A spray head tilts through 120°, and if its control fails something must halt it 3° past either end. This part turns with the head on the end of a trunnion 28.5 mm across, held by four M3 screws on a 17 mm circle, at 45° to the head's level line. An 11 mm sleeve with cables passes through the middle. Fixed 5 mm pins stand 27 mm from the axis, 76.9° above and below the line pointing straight back; they reach 4.5 mm past the trunnion's end. With the gun level, the head is at the upper end of the part's swing. The drive can push with 12 N·m. The robot needs one, 40 a year in all.

All the work is done in one plane, so a flat piece is enough: a disc with a finger, laser-cut from 3 mm 304 stainless, with the screw holes drilled in a jig.

The finger is 8 mm wide. Against a 5 mm pin at 27 mm it stops 13.9° short of the pin's centre, so it swings 63° to each side of the middle, which is the 120° plus 3° at each end. With the gun level it points 60° above straight back.

The finger touches the pin 26.2 mm from the axis, so at 12 N·m the pin pushes back with 458 N. Where the finger leaves the disc this bends it to about 458 × 12.5 / 32 = 179 MPa, just under the yield of 304. A 7 mm finger would see 233 MPa and bend. It reaches 32 mm from the axis, so it covers the whole pin, and a bore of 11.1 mm clears the sleeve.

The part in CadQuery (millimetres):

```python
"""Tilt stop. Screwed to the trunnion's end; its finger swings between two fixed pins.

The origin is on the tilt axis, at the trunnion's end. With the gun level, x points straight back and y down; z points out from the trunnion.
"""

import cadquery as cq

TILT_MAX = 120
TILT_BEARING = (25, 37, 7)  # 6805
TRUNNION_BORE = 11.1
TRUNNION_PCD = 17
TRUNNION_CLEAR = 3.2
TILT_STOP_T = 3
TILT_STOP_W = 8
TILT_STOP_R = 27
TILT_STOP_PIN = (5, 14)

length = TILT_STOP_R + TILT_STOP_PIN[0]
finger = (
    cq.Workplane("XY")
    .box(length, TILT_STOP_W, TILT_STOP_T, centered=(False, True, False))
    .edges("|Z")
    .fillet(2)
    .rotate((0, 0, 0), (0, 0, 1), -TILT_MAX / 2)
)
stop = (
    cq.Workplane("XY")
    .circle((TILT_BEARING[0] + 3.5) / 2)
    .extrude(TILT_STOP_T)
    .union(finger)
    .faces(">Z")
    .workplane(origin=(0, 0, 0))
    .hole(TRUNNION_BORE)
    .faces(">Z")
    .workplane(origin=(0, 0, 0))
    .polarArray(TRUNNION_PCD / 2, 45, 360, 4)
    .hole(TRUNNION_CLEAR)
)

result = stop
```
